Two rails like this run front to back under a heavy cabinet, 550 mm deep, and join its castors to its base, which lies on top. Measured from the cabinet's front face, the castor axes are at y = 16 and 534; each castor swivels, with its wheel's axle 24 mm off the stem's axis, and has a 38 mm seat and a 7.94 mm stem, 50 mm long, that passes up through the rail, inside a 12 mm steel sleeve, then through 1.5 mm of base into a nut 6.5 mm high. Cross tubes 38 mm square meet the inner face, centred at y = 9 and 541, and plastic end caps reach 12 mm into the rail; on an uneven floor one castor may carry 1,130 N, and 6,000 rails are needed a year.

Stock square tube does this with only sawing and drilling: S235, 38 x 38 x 2 mm, cut to 570 mm, then welded into the frame and powder-coated.

The 38 mm height suits the stem. Rail, base and nut add up to 46 mm, so a 50 mm stem fills the nut. The width matches the castor's seat, which therefore bears close to the side walls and not only on the middle of the lower one. The castor's stem stands only 7 mm from the cross tube's middle, but its wheel can swing 24 mm further away. That bends the rail with 1,130 x (7 + 24) = 35,000 N mm. Across the holes the tube keeps a section modulus of about 2,580 mm³, so the stress is about 14 N/mm², and S235 yields at 235.

The holes are 8.5 mm, through both walls. The sleeve between them keeps the tube from being crushed when the stem is tightened.

The rail projects 10 mm beyond the cabinet at each end. That leaves 20 mm between the tube's end and the sleeve, enough for the cap's 12 mm. Cut flush with the cabinet, it would leave 10 mm, and the cap would hit the sleeve.

The part in OpenSCAD (millimetres):

```openscad
// Side rail.

$fn = 96;

DEPTH = 550;
RAIL = 38;
RAIL_WALL = 2;
DOLLY_OUT = 10;
FOOT_HOLE = 8.5;
FEET = [16, DEPTH - 16];
eps = 0.1;

module oblong(w, h, r) {
    offset(r = r) square([w - 2 * r, h - 2 * r], center = true);
}

difference() {
    translate([0, DEPTH + DOLLY_OUT, 0])
        rotate([90, 0, 0])
            linear_extrude(DEPTH + 2 * DOLLY_OUT)
                difference() {
                    oblong(RAIL, RAIL, 3);
                    oblong(RAIL - 2 * RAIL_WALL, RAIL - 2 * RAIL_WALL, 1);
                }

    for (y = FEET)
        translate([0, y, 0])
            cylinder(d = FOOT_HOLE, h = RAIL + 2 * eps, center = true);
}
```
